A motor's power leads pass from its housing into a connector block through a window. The joint between the two castings must keep water out to IP67, and the leads must not chafe. Measure from the window's centre, along and across the shaft.

- Window in both castings: a rounded slot, 22 mm across by 12 mm along.
- Block's foot: 82 mm across, reaching 10.4 mm forward and 16 mm rearward.
- Four M5 screws: 36 mm to either side, at 6 mm forward and 12 mm rearward.
- The block's underside has two hollows of 7.5 mm, 15.9 mm to either side and 8.7 mm rearward, and two of 4.5 mm, 19.5 mm to either side.
- Thickness when squeezed: 0.8 mm.
- Yearly number: 12,000.

Only the window has to be sealed; the screws lie outside the seal. That frees the shape at the screws. Round holes would leave webs of 1.3 to 1.7 mm to the edge, too thin for a steel rule to cut. So each screw gets a 5.5 mm slot that runs out to the nearer edge, and the sliver left at each corner is cut away too.

The gasket is 1 mm NBR sheet, squeezed by a fifth. It covers the rest of the foot, so the block sits level. Round the window it keeps at least 4 mm of rubber, both to the front edge and to the block's hollows.

Its own opening is 20 x 10 mm, 1 mm smaller than the window all round. This soft lip keeps the leads off the castings' edges at the joint. It doesn't guard the window's far edges, 3 mm up in the block and about 5 mm down in the housing: a lead that slants by 1 in 3 touches them. Both castings must have those edges rounded to 0.5 mm before the leads go in.

CAD program (build123d, mm):

```python
"""Block gasket. The origin lies 7.2 mm forward of the window's centre; x points forward along the shaft, and y across it."""

import math
from build123d import *

CLEAR = {2.5: 2.9, 3: 3.4, 4: 4.5, 5: 5.5, 6: 6.6, 8: 9}
GASKET = 1
WINDOW = (22, 12)
WINDOW_Z = -82
POWER_Z = -74.8
FOOT_SPAN = 82
FOOT_FRONT = -71.6
FOOT_REAR = -98
FOOT_SCREWS = [(side * 36, z) for side in (-1, 1) for z in (-76, -94)]
BLOCK_HOLES = [(z - POWER_Z, x) for x, z in FOOT_SCREWS]


def block_gasket_outline():
    with BuildSketch() as flat:
        with Locations(((FOOT_FRONT + FOOT_REAR) / 2 - POWER_Z, 0)):
            RectangleRounded(FOOT_FRONT - FOOT_REAR, FOOT_SPAN, 1)
        with Locations((WINDOW_Z - POWER_Z, 0)):
            SlotOverall(WINDOW[0] - 2, WINDOW[1] - 2, rotation=90, mode=Mode.SUBTRACT)  # its lip keeps the leads off the metal's edge
        for x, y in BLOCK_HOLES:  # open slots, as a steel rule can't leave so thin a web
            with Locations((x + math.copysign(5, x - WINDOW_Z + POWER_Z), y)):
                SlotCenterToCenter(10, CLEAR[5], mode=Mode.SUBTRACT)
        with Locations(*[(x, y) for x in (FOOT_FRONT - POWER_Z, FOOT_REAR - POWER_Z) for y in (-FOOT_SPAN / 2, FOOT_SPAN / 2)]):
            Rectangle(8.5, 10, mode=Mode.SUBTRACT)
    return flat.sketch


with BuildPart() as gasket:
    extrude(block_gasket_outline(), amount=GASKET)

result = gasket.part
```
